One shaft through the body carries both of the rover's suspension arms, and it does not turn. Measured from the centre plane, a split clamp of 25 mm bore holds it from 180 to 197 mm on each side. Each arm's hub runs on two ball bearings of 20 mm bore, at 200 to 212 mm and 253 to 265 mm, with a loose spacer between their inner rings. An M8 screw and washer at the shaft's end must clamp rings and spacer together, and the hub must slide on by hand.

Worst case, one side takes the whole rover: 370 N upward at 332 mm and 170 N at 245 mm, with 100 N outward at the ground, 425 mm below the shaft and up to 685 mm behind it. We are over our weight limit, so grams matter here. It's a single piece a year, for outdoor use.

The worst section is the step down to 20 mm at 200 mm from the centre. There the wheel loads give 370 x 0.132 + 170 x 0.045 + 100 x 0.425 = 99 N m upright and 100 x 0.685 = 69 N m level, together 120 N m, or 153 MPa. The sharp corner, with the 0.4 mm or so that a turning tool leaves, raises that about 2.7 times, to 413 MPa, which is still under what 7075 bears, about 500 MPa. Steel would be stronger than needed and weigh 1.8 kg; in 7075 the shaft weighs 0.7 kg.

It is turned from 25 mm bright bar, which keeps its own surface in the clamps; only the ends are cut. The load always presses the same side of the inner rings, so they needn't be pressed on, and 19.98 mm lets them slide.

Each end stops at 264.5 mm, 0.5 mm short of the outboard bearing's face, so the washer clamps the rings and not the shaft. The M8 threads are 17 mm deep.

The part in OpenSCAD (millimetres):

```openscad
// Rocker shaft.

$fn = 96;

PITCH = 1.25;  // M8, ISO metric coarse
LEAD_IN = 0.5;
END_SHORT = 0.5;  // a shaft ends short of what its end screw or nut clamps
ROCKER_JOURNAL = 19.98;
ROCKER_Y = 245;
HUB_W = 34;
DRUM_IN = 45;
RING_H = 5;
HUB_RECESS = 2;
SHAFT_D = 25;
eps = 0.01;

// A hole that starts at the origin and runs down.
module bore(d, depth) {
    translate([0, 0, -depth])
        cylinder(d = d, h = depth + eps);
}

// Blind thread, drilled three pitches deeper.
module tapped(d, depth, pitch) {
    bore(d, depth);
    bore(d - pitch, depth + 3 * pitch);
}

// A body of revolution about z from [diameter, z] points.
module turned(outline) {
    rotate_extrude()
        polygon([for (p = outline) [p[0] / 2, p[1]]]);
}

SHAFT_SHOULDER = ROCKER_Y - DRUM_IN;
HUB_BEARINGS = [-DRUM_IN, HUB_W / 2 + RING_H - HUB_RECESS];  // the outside faces of a hub's two bearings
SHAFT_END = ROCKER_Y + HUB_BEARINGS[1] - END_SHORT;

half = [
    [SHAFT_D, SHAFT_SHOULDER],
    [ROCKER_JOURNAL, SHAFT_SHOULDER],
    [ROCKER_JOURNAL, SHAFT_END - LEAD_IN],
    [19, SHAFT_END],
    [0, SHAFT_END]
];

difference() {
    turned([
        for (i = [len(half) - 1 : -1 : 0]) [half[i][0], -half[i][1]],
        for (p = half) p
    ]);
    for (a = [0, 180])
        rotate([a, 0, 0])
            translate([0, 0, SHAFT_END])
                tapped(8, 17, PITCH);
}
```
